A robot's head tilts on a shaft held by two upright side pieces on a foot; this one is on the side away from the gears. Datum: the neck's turning axis (x, rearward) and the foot's underside (z).
- Foot: M4 screws at x ±20, z 13; 3 mm dowels at x ±20, z 5.
- Tilt axis at x 28, z 107: a flanged bronze bush, 16 mm outside, pressed in. It must line up with the bush on the opposite side piece.
- A motor, 28 mm across, passes through at x -0.6, z 85.
- Neck cover: M3 screws at (-25, 113) and (22, 69), driven from outside.
- Motor cable: grommet for a 20 mm hole at (0, 53).
- Load: a 150 N lean on the side of the head puts about 480 N on this bush.
- Room inside the neck cover: x ±60, z up to 140.
- Yearly need: 200.

It is a flat job, so a laser-cut plate, 4 mm thick, in aluminium 5052-H32. The 480 N press on 16 × 4 mm of bush seat, which is 7.5 MPa.

Alignment with the other bush decides the rest. A laser hole isn't good enough for a press fit, so the bush's seat and the dowel holes are finished on a mill in one set-up. One dowel stands in a reamed 3.02 mm hole and places the plate. The other stands in a slot 4.5 × 3.04 mm and only keeps it from turning, so a small error in dowel spacing can't jam it. The M4 holes are 4.5 mm and don't locate.

The 30 mm hole clears the motor by 1 mm all round. The M3 holes are tapped in the plate, as no nut could be held behind it. The outline is 54 mm wide at the foot and 74 mm at the top, with large radii between.

CAD program (OpenSCAD, mm):

```openscad
// Idle cheek, drawn from the robot's origin: the neck's axis is at x 22, the foot's underside at y 1143, and y points up. The face at z 0 looks outward.

$fn = 96;
eps = 0.01;

PAN_X = 22;
SIDES = [-1, 1];
PLATE = 4;
CLEARANCE_M4 = 4.5;
MODULE = 1;
PINION_TEETH = 24;
TILT_TEETH = 48;
FACE = 6;
GEAR_Z = 1137;
YOKE_BOLTS = 40;
YOKE_BOLT_Z = 13;
YOKE_PIN_Z = 5;
YOKE_PIN = [3, 10];
CHEEK_SLOT = [4.5, 3.04];  // one dowel places a cheek; the other stands in this slot and only keeps it from turning
YOKE_Z = GEAR_Z + FACE;
TILT_X = 50;
TILT_Z = 1250;
MESH_ANGLE = 37.5;
BUSH = [10, 16, 8, 22, 3];  // bore, outside, length, flange, flange thickness
TILT_MOTOR = [TILT_X, TILT_Z]
    - MODULE * (TILT_TEETH + PINION_TEETH) / 2 * [cos(MESH_ANGLE), sin(MESH_ANGLE)];
NECK_BOLTS = [[-3, 1256], [44, 1212]];
CHEEK_HOLE_Z = 1196;
CHEEK_HOLE_D = 20;

CHEEK_PIN_HOLE = YOKE_PIN[0] + 0.02;
CHEEK_BOLTS = [for (s = SIDES) [PAN_X + s * YOKE_BOLTS / 2, YOKE_Z + YOKE_BOLT_Z]];
CHEEK_PINS = [for (s = SIDES) [PAN_X + s * YOKE_BOLTS / 2, YOKE_Z + YOKE_PIN_Z]];
CHEEK_SEATS = [[[TILT_X, TILT_Z], BUSH[1]], [CHEEK_PINS[1], CHEEK_PIN_HOLE]];
motor_hole = 30;
lead_in = 0.4;

function xy(c) = [c[0], c[1]];
function unit(v) = v / norm(v);

// The arc of radius r that rounds convex corner p between its neighbours a and b, counterclockwise.
function rounded(a, p, b, r) =
    let (
        u = unit(a - p),
        v = unit(b - p),
        half = acos(u * v) / 2,
        centre = p + unit(u + v) * r / sin(half),
        start = atan2(u[0], -u[1]),
        sweep = 180 - 2 * half,
        n = ceil(sweep * $fn / 360)
    )
    [for (i = [0:n]) centre + r * [cos(start + sweep * i / n), sin(start + sweep * i / n)]];

// A face through corners [u, v, radius].
module outline(corners) {
    n = len(corners);
    polygon([
        for (i = [0:n - 1])
            each rounded(xy(corners[(i + n - 1) % n]), xy(corners[i]),
                         xy(corners[(i + 1) % n]), corners[i][2])
    ]);
}

module holes(points, d) {
    for (p = points) translate(p) circle(d = d);
}

module slot(size) {
    hull()
        for (s = SIDES)
            translate([s * (size[0] - size[1]) / 2, 0]) circle(d = size[1]);
}

// A through hole with a lead-in at z 0.
module reamed(d) {
    translate([0, 0, -eps]) {
        cylinder(h = PLATE + 2 * eps, d = d);
        cylinder(h = lead_in + eps, r1 = d / 2 + lead_in + eps, r2 = d / 2);
    }
}

module cheek() {
    difference() {
        linear_extrude(PLATE)
            difference() {
                outline([
                    [PAN_X - 27, YOKE_Z + 1, 2],
                    [PAN_X + 27, YOKE_Z + 1, 2],
                    [TILT_X + 13, TILT_Z - 15, 30],
                    [TILT_X + 13, TILT_Z + 14, 12],
                    [-11, TILT_Z + 14, 6],
                    [-11, TILT_Z - 15, 30]
                ]);
                holes(CHEEK_BOLTS, CLEARANCE_M4);
                holes([TILT_MOTOR], motor_hole);
                holes(NECK_BOLTS, 3);
                translate(CHEEK_PINS[0]) slot(CHEEK_SLOT);
                holes([[PAN_X, CHEEK_HOLE_Z]], CHEEK_HOLE_D);  // cable way
            }
        for (seat = CHEEK_SEATS)
            translate(seat[0]) reamed(seat[1]);
    }
}

cheek();
```
